Four arms of a quadcopter meet in the 10 mm space between two flat plates, and this part locates their roots. The arms point outward at 45, 135, 225 and 315° from the centre. Each is 10 mm thick and 16 wide, and its root is a 90° point at 14 mm of radius, rounded by 3 mm, that reaches full width at 22 mm, where the corners are rounded by 6. Bolts at 38 and 70 mm of radius hold each arm and carry its lift; a motor at 297 mm adds up to 1.0 N m about the vertical. A damaged arm must slide out along its own length. Both plates have a 12 mm vent and drain hole at the centre, and windows that begin 33 mm from it and must stay open. One goes into each of 1,000 craft a year.

The bolts carry the loads, so the key only has to keep four roots in place and true to each other. I rout it from 10 mm phenolic laminate, faced to 9.8 mm. The two plates shut it in, and it needs no fastener of its own. Sheet sold as 10 mm can be some tenths thicker: a key left at that would hold the plates off the arms, and the inner bolts would bend the plates over its rim. Faced, it is 0.2 mm thinner than the arms, so the plates clamp on them alone.

Its outline is a 60 mm disc, which stops 3 mm short of the plates' windows. Four sockets follow the shape of the arm's root with 0.1 mm of play all round. Their sides run parallel to each other out to the rim, so an arm draws straight out. The root's rounded corners suit a 4 mm cutter.

Between neighbouring sockets the key is still nearly 20 mm wide at its narrowest, so the four lobes stay firmly joined to the middle. The 12 mm centre hole continues the vent through both plates.

The part in build123d (millimetres):

```python
"""Centre key."""

from build123d import *

ARM_T = 10
MOTOR_R = 594 / 2
ARM_ANGLES = (45, 135, 225, 315)
ARM_W = 16
ARM_ROOT = [(14, 0, 3), (22, ARM_W / 2, 6)]  # corners as x, y, radius; the root sits in the key
ARM_END = [(268, ARM_W / 2, 25), (285, 16.5, 5), (MOTOR_R, 15, 20), (311, 17, 5), (349, 0, 3)]
KEY_D, KEY_PLAY = 60, 0.1
KEY_HEADROOM = 0.2  # the sheet is faced to this much less than the arms, so that the plates clamp only on them
CENTRE_WAY = 12  # vents and drains the room under the speed controller


def outline(corners, plane=Plane.XY):
    """A face through corners (x, y, radius)."""
    with BuildSketch() as sketch:
        Polygon(*[c[:2] for c in corners], align=None)
        for x, y, radius in corners:
            if radius:
                fillet(sketch.vertices().sort_by_distance((x, y, 0))[0], radius)
    return plane * sketch.sketch


def flipped(corners, sx=1, sy=1):
    return [(sx * x, sy * y, r) for x, y, r in corners]


def arm_outline():
    half = ARM_ROOT + ARM_END
    return outline(half + flipped(half[-2:0:-1], sy=-1))


socket = offset(arm_outline(), KEY_PLAY)
with BuildPart() as key:
    with BuildSketch():
        Circle(KEY_D / 2)
        with PolarLocations(0, len(ARM_ANGLES), ARM_ANGLES[0]):
            add(socket, mode=Mode.SUBTRACT)
    extrude(amount=ARM_T - KEY_HEADROOM)
    Hole(CENTRE_WAY / 2)

result = key.part
```
